Fitters tighten M6 cable bolts to 5 N·m on two copper terminals, and the cables then pull with up to 100 N a pole. None of that may reach the circuit board that carries the copper. Design the part that passes it to the shelf's rear wall. The poles differ by up to 60 V, and the wall is earthed.

Millimetres from shelf centre (x), front edge (y) and underside (z):
- Rear wall: inner face y 244, open from x −43 to 57, with 4.5 holes at x −48 and 62, z 24.5.
- Negative copper: 34 wide about x −18, top face z 16, 4.5 hole at y 239. In front of y 238 it is a strip from x −144 to 160, at the same height.
- Positive copper: 34 wide about x 32, underside z 33, 4.5 hole at y 239.
- Cable bolts point forward at x −26, −10, 24 and 40, z 24.5. Their lugs bear on the copper at y 251.5. Long ones reach y 230.

Air around it reaches 60 °C. We need 4,000 a year.

A plain block fills the 17 mm between the two copper parts and overlaps the wall on both sides of its opening: 120 × 17 × 10 mm. Phenolic laminate insulates, stays stiff when warm and takes a thread. The block is sawn from strip and drilled and tapped in a jig, so it needs no mould.

One vertical M4 thread serves each pole, and two M4 threads meet the wall's holes. These are 110 mm apart, so 5 N·m becomes a couple of only 45 N on the sheet. At the copper the lever is shorter: 17 mm from screw to edge, or about 290 N on one thread. The cables can ask more. A pull of 100 N up on the positive copper, or down on the negative, acts 17.5 mm behind the block's front edge, and the screw holds only 5 mm behind it: 350 N on one thread. That thread is the point to test.

Four 7 mm holes let the M6 bolt tips pass right through. Without them a long bolt would bottom on the block before it clamped its lug. Each hole clears the vertical thread beside it by 2.5 mm.

The positive pole's thread runs right through the block and opens above the negative strip. Its screw must be M4 × 10, which ends 10 mm above the strip. One of 20 mm would join the poles.

CAD program (CadQuery, mm):

```python
"""Terminal support."""

import cadquery as cq

T = 1
DEPTH = 245  # front edge to the rear wall's outer face
REAR = DEPTH - T
ARCH_X = (-43, 57)
PLANE_Z = 6
PLANE_T = 2
PLANE_TOP = PLANE_Z + PLANE_T
BAR_T = 3
PLUS_H = 25
MINUS_H = 5
PLUS_X = 32
MINUS_X = -18
POLE_Z, LUG_PITCH = 24.5, 16  # two M6 lugs a pole, each on 25 mm2
LUG_BOLTS, BOLT_ROOM = [x + s * LUG_PITCH / 2 for x in (PLUS_X, MINUS_X) for s in (-1, 1)], 7  # their tips pass through the support
SUPPORT_D = 10
SUPPORT_END = 10
SUPPORT_Y, SUPPORT_Z = REAR - SUPPORT_D / 2, (PLANE_TOP + MINUS_H + BAR_T, PLANE_TOP + PLUS_H)
SUPPORT_X = (ARCH_X[0] - SUPPORT_END / 2, ARCH_X[1] + SUPPORT_END / 2)  # its screws in the wall

support = (
    cq.Workplane("XY", origin=(ARCH_X[0] - SUPPORT_END, REAR - SUPPORT_D, SUPPORT_Z[0]))
    .box(
        ARCH_X[1] - ARCH_X[0] + 2 * SUPPORT_END,
        SUPPORT_D,
        SUPPORT_Z[1] - SUPPORT_Z[0],
        centered=False,
    )
    .faces(">Z")
    .workplane(origin=(0, 0, 0))
    .pushPoints([(x, SUPPORT_Y) for x in (PLUS_X, MINUS_X)])
    .hole(4)  # M4
    .faces("<Y")
    .workplane(origin=(0, 0, 0))
    .pushPoints([(x, POLE_Z) for x in SUPPORT_X])
    .hole(4)  # M4
    .faces("<Y")
    .workplane(origin=(0, 0, 0))
    .pushPoints([(x, POLE_Z) for x in LUG_BOLTS])
    .hole(BOLT_ROOM)
)

result = support
```
